- Side disc of a small rope drum; one at each end keeps the rope from running off. 600 a year.
- The drum is 90 mm in diameter, with four M5 threads on a 66 mm circle in each end. The wound 3 mm rope reaches 47 mm from the axis.
- At one end a shaft collar, 25 mm across, passes through the disc to bear on the drum. At the other a spacer ring, 35 mm outside, presses on the disc.
- At one end the rope's tail must come out through the disc, just above the drum's surface, to a clamp on the outside. The clamp is a bar 32 × 14 mm with two M4 screws 20 mm apart.
- The rope pulls 600 N at most; nearly three dead turns ease that before the clamp.
- A fixed plate stands 76.6 mm from the axis.

One disc that suits both ends halves the number of different parts, so every feature goes into it even where one end leaves it idle.

The clamp sets the diameter. It lies just outside the drum's surface, 46.5 to 60.5 mm from the axis at its middle, so the disc is 124 mm across and backs all but the tips of two corners. That stands 15 mm above the rope and still clears the fixed plate by 14.6 mm. The centre hole is 26 mm: the collar passes, and the 35 mm spacer still finds a seat.

A slot 26 × 7 mm, set tangentially 49 mm from the axis, lets the tail leave at a slant instead of over a sharp bend. At a friction of 0.1 the dead turns cut 600 N to about 100 N, so M4 threads in the 4.76 mm S235 are enough for the clamp. The disc is laser cut, then drilled and tapped in a jig.

The model, in build123d:

```python
"""Drum flange."""

import math
from build123d import *

FLAT = 4.76
DRUM_D = 90
DRUM_FLANGE_D = 124
DRUM_PCD = 66
CLAMP_R = 55.5
CLAMP_SCREWS = 20
ROPE_SLOT = 40
CLEAR = {3: 3.4, 4: 4.5, 5: 5.5, 6: 6.6, 8: 9, 10: 11, 12: 13, 16: 17}
SIDES = (-1, 1)


def polar(radius, angle):
    return radius * math.cos(math.radians(angle)), radius * math.sin(math.radians(angle))


def ring_of(circle, first=45, count=4):
    return [polar(circle / 2, first + 360 / count * k) for k in range(count)]


def holes(points, d):
    with Locations(*points):
        Circle(d / 2, mode=Mode.SUBTRACT)


with BuildPart() as flange:
    with BuildSketch():
        Circle(DRUM_FLANGE_D / 2)
        holes([(0, 0)], 26)
        holes(ring_of(DRUM_PCD), CLEAR[5])
        holes([(CLAMP_R, s * CLAMP_SCREWS / 2) for s in SIDES], 4)
        with Locations(polar(DRUM_D / 2 + 4, ROPE_SLOT)):  # the rope's end comes through here
            SlotOverall(26, 7, rotation=ROPE_SLOT + 90, mode=Mode.SUBTRACT)
    extrude(amount=FLAT)

result = flange.part
```
